A truck's sheet cabinet is lowered over its chassis and must be bolted down along both sides, which takes 240 of these rails a year. Each joins the inner face of a 3 mm upright side sheet to the top of a horizontal chassis plate with three M8 threads, 110 mm apart in a row 25 mm from that face. Cabinet weight and a push at the top of its arch put up to 2 kN on a rail, up or down; screws go in from above.

A corner between a sheet and a plate is what rolled angle is for. I saw 280 mm of 40 x 40 x 6 in S235. One leg is welded flat to the side sheet, the other lies on the chassis plate. A folded bracket would do the same with more work.

The length puts 30 mm of rail beyond each outer screw and spreads the load along the thin sheet. Lifted by 2 kN, the lower leg bends over 19 mm between the screws and the upright leg: 38 N m on a section 280 wide and 6 thick, about 23 MPa.

The three holes are 11 mm, under large washers 24 mm across and 2 mm thick, which gives an M8 screw 1.5 mm each way. The usual 9 mm would give it only 0.5 mm. That is too little: cabinet and chassis are welded separately, their two rows of holes stand 914 mm apart, and that width can differ by 3 mm. Through washer and rail, an M8 x 16 screw still enters its thread by 8 mm. At 25 mm from the sheet, a 13 mm screw head clears the upright leg by 12.5 mm, enough for a key from above, and the washer clears it by 7 mm.

The part in build123d (millimetres):

```python
"""Mount."""

from build123d import *

WIDE_HOLE = {8: 11, 10: 14}  # under a large washer, where one weldment is screwed to another
HALF = 485
SKIN = 3
MOUNT_PITCH = 110
MOUNT_Y = 457
MOUNT_L = 280
ANGLE = 40
ANGLE_T = 6


def outline(*corners):
    """A polygon; a corner (x, y, r) is rounded."""
    points = [c[:2] for c in corners]
    turning = sum(a[0] * b[1] - a[1] * b[0] for a, b in zip(points, points[1:] + points[:1]))
    with BuildSketch() as sketch:
        Polygon(*(points if turning > 0 else points[::-1]), align=None)
        for x, y, *r in corners:
            if r:
                fillet(sketch.vertices().sort_by_distance((x, y, 0))[0], r[0])
    return sketch.sketch


def angle_bar(length):
    """Angle 40 x 40 x 6 along x, its corner on the axis."""
    with BuildPart() as bar:
        extrude(Plane.YZ * outline((0, 0), (ANGLE, 0), (ANGLE, ANGLE_T), (ANGLE_T, ANGLE_T), (ANGLE_T, ANGLE), (0, ANGLE)), length / 2, both=True)
    return bar.part


with BuildPart() as mount:
    add(angle_bar(MOUNT_L))
    with Locations((0, HALF - SKIN - MOUNT_Y)):
        with GridLocations(MOUNT_PITCH, 0, 3, 1):
            Hole(WIDE_HOLE[8] / 2)

result = mount.part
```
